Design the lid of an outdoor worm gearbox that is filled with grease. It lies on a 0.8 mm gasket over a round recess of 78 mm, 3 mm deep, and over a 52 × 41 mm pocket centred 47 mm behind the main axis, held by four M6 screws on an 89 mm circle at 36°, 144°, 232° and 308° from the right-hand side. A 41.9 mm hub passes up through it, is guided by it against the side load of a 5.4 kN tooth force, and carries an O-ring of 2 mm cord 4.25 mm above the joint; the hub ends 11.5 mm above the joint and bears a pointer, 28 mm long, that swings from 0° to 90° and must be readable. Yearly need: 3,000.

The lid is also the hub's upper bearing, so it must sit true to the case. A spigot of 77.9 mm, 3 mm deep, centres it in the recess, and the 42 mm bore is machined with it. Grey iron runs well against the greased hub; the lid is sand cast and powder coated.

The plate is 8.5 mm thick. With the spigot below and a 50 mm collar, 2 mm high, above, the bore is 13.5 mm long, enough for the O-ring to sit well inside it. A 1 mm chamfer at the bottom leads the O-ring in. The collar also keeps rain that lies on the plate out of the gap round the hub.

A 100 mm disc covers the round recess, and a tail 64 mm wide, reaching 73 mm back, covers the pocket with at least 5.5 mm of sealing face round it. Five marks, cut 0.5 mm deep over 90°, run from 30 to 38 mm radius: just beyond the pointer and clear of the screws' washers.

The model, in CadQuery:

```python
"""Cover."""

import math

import cadquery as cq

STROKE = 90
DRAFT = 1.5
EDGE_R = 2
PLAY = 0.05
LEAD_IN = 1
REGISTER_D = 78
REGISTER_H = 3
COVER_D, COVER_T, TAIL_W, TAIL_Y, TAIL_R, TAIL_BLEND = 100, 8.5, 64, 73, 8, 30
COLLAR_D, COLLAR_H = 50, 2
COVER_PCD, COVER_ANGLES = 89, (36, 144, 232, 308)
SCREW_HOLE = 6.6
TICKS, TICK_R, TICK_L, TICK_W, TICK_H = 5, 34, 8, 2, 0.5
HUB_D = 42
COVER_HOLES = [
    (COVER_PCD / 2 * math.cos(math.radians(a)), COVER_PCD / 2 * math.sin(math.radians(a)))
    for a in COVER_ANGLES
]


def cover_outline():
    r, x = COVER_D / 2, TAIL_W / 2
    # centre of the blend between the disc and the side of the tail
    blend_x = x + TAIL_BLEND
    blend_y = math.sqrt((r + TAIL_BLEND) ** 2 - blend_x**2)
    # where the blend meets the disc
    disc_x = blend_x * r / (r + TAIL_BLEND)
    disc_y = blend_y * r / (r + TAIL_BLEND)
    return (
        cq.Workplane("XY")
        .moveTo(-disc_x, disc_y)
        .threePointArc((0, -r), (disc_x, disc_y))
        .tangentArcPoint((x, blend_y), relative=False)
        .lineTo(x, TAIL_Y - TAIL_R)
        .tangentArcPoint((x - TAIL_R, TAIL_Y), relative=False)
        .lineTo(-x + TAIL_R, TAIL_Y)
        .tangentArcPoint((-x, TAIL_Y - TAIL_R), relative=False)
        .lineTo(-x, blend_y)
        .tangentArcPoint((-disc_x, disc_y), relative=False)
        .close()
    )


def cover_casting():
    return cover_outline().extrude(COVER_T, taper=DRAFT).faces(">Z").edges().fillet(EDGE_R / 2)


collar = cq.Workplane("XY").circle(COLLAR_D / 2).extrude(COVER_T + COLLAR_H)
register = cq.Workplane("XY").circle(REGISTER_D / 2 - PLAY).extrude(-REGISTER_H)
ticks = (
    cq.Workplane("XY", origin=(0, 0, COVER_T))
    .polarArray(TICK_R, 0, STROKE, TICKS)
    .slot2D(TICK_L, TICK_W)
    .extrude(-TICK_H)
)

cover = cover_casting().union(collar).union(register)
cover = cover.faces(">Z").workplane(origin=(0, 0, 0)).hole(HUB_D)
cover = cover.faces("<Z").edges(cq.selectors.RadiusNthSelector(0)).chamfer(LEAD_IN)
cover = cover.faces(">Z").workplane(origin=(0, 0, 0)).pushPoints(COVER_HOLES).hole(SCREW_HOLE)
cover = cover.cut(ticks)

result = cover
```
